This cloth covers the back of the index finger's last joint in an exercise glove and carries two sewn-on plastic shoes, between which an actuator bends the joint by up to 55 degrees. From the panel's rear edge, which butts against a 25 mm wide panel, the first shoe covers the first 9 mm and the second runs from 27.3 to 43.3 mm, both 12.6 mm wide; a cap 17 mm wide stands over the second and ends at 43.7 mm, and the joint's axis is at 18.2 mm, 9 mm below the finger's back. A fingertip pocket is sewn to the front and the side edges, with a band behind it on the same edges, the cloth should resist bending as little as it can, it is worn on damp skin, and 30,000 are needed a year.

Bending is what decides this panel. At 55 degrees the cloth over the joint has to lengthen by about 9.75 x 0.96 = 9.4 mm, and only the 18.3 mm between the shoes is free to do it. I use 1.5 mm jersey-faced neoprene, which stretches, and cut a 15 x 3 mm slot across the finger midway between the shoes, right over the joint. It opens as the finger bends and leaves 5 mm of cloth on each side to pull.

The width is 25 mm, to match the panel behind. The length is 44.8 mm, which puts the front edge 1.1 mm past the cap. That end is square with 7 mm corners: a full half-round would pass about 1.6 mm inside the cap's corners and leave them overhanging. Outline and slot are cut in one stroke of a steel-rule die.

The model, in FreeCAD:

```python
"""Index tip panel. X runs toward the fingertip, from an origin 38.3 ahead of the rear edge and midway across; the skin side is at z = 0, the shoes' side at z = 1.5."""

import FreeCAD as App
import Part
from FreeCAD import Vector

LONG = (13, 22.3)
BLOCK_L = 18
CAP_FOOT = 14.5
CLOTH = 1.5
INDEX_SHORTER, INDEX_CORNER = 4.5, 7  # the index finger's cloth ends square, close beyond its cap
FINGER_W = 25
SEAM_AT = 2
TIP_PAST = 5.5
EASE = (15, 3)  # a slot under each bellows opens over the knuckle, and halves the cloth's pull


def gap(section):
    """The length of a section's folds, between two blocks."""
    return section[1]


TIP_SEAM = -(BLOCK_L + gap(LONG) - SEAM_AT)  # the rear edge, and the front edge before INDEX_SHORTER is taken off, from the origin
TIP_END = CAP_FOOT - BLOCK_L / 2 + TIP_PAST

TIP_JOINT = Vector(-(BLOCK_L + gap(LONG)) / 2, 0, 0)


def index_tip_panel():
    half, end = FINGER_W / 2, TIP_END - INDEX_SHORTER
    panel = Part.makeBox(end - TIP_SEAM, FINGER_W, CLOTH, Vector(TIP_SEAM, -half, 0))
    corners = [e for e in panel.Edges
               if abs(e.CenterOfMass.x - end) < 1e-4 and abs(e.Length - CLOTH) < 1e-4]
    return panel.makeFillet(INDEX_CORNER, corners)


def ease_slot(joint):
    length, width = EASE
    r = width / 2
    s = length / 2 - r
    a, b = joint + Vector(r, -s, 0), joint + Vector(r, s, 0)
    c, d = joint + Vector(-r, s, 0), joint + Vector(-r, -s, 0)
    wire = Part.Wire([
        Part.LineSegment(a, b).toShape(),
        Part.Arc(b, joint + Vector(0, length / 2, 0), c).toShape(),
        Part.LineSegment(c, d).toShape(),
        Part.Arc(d, joint + Vector(0, -length / 2, 0), a).toShape(),
    ])
    return Part.Face(wire).extrude(Vector(0, 0, CLOTH))


result = index_tip_panel().cut(ease_slot(TIP_JOINT))
Part.show(result)
```
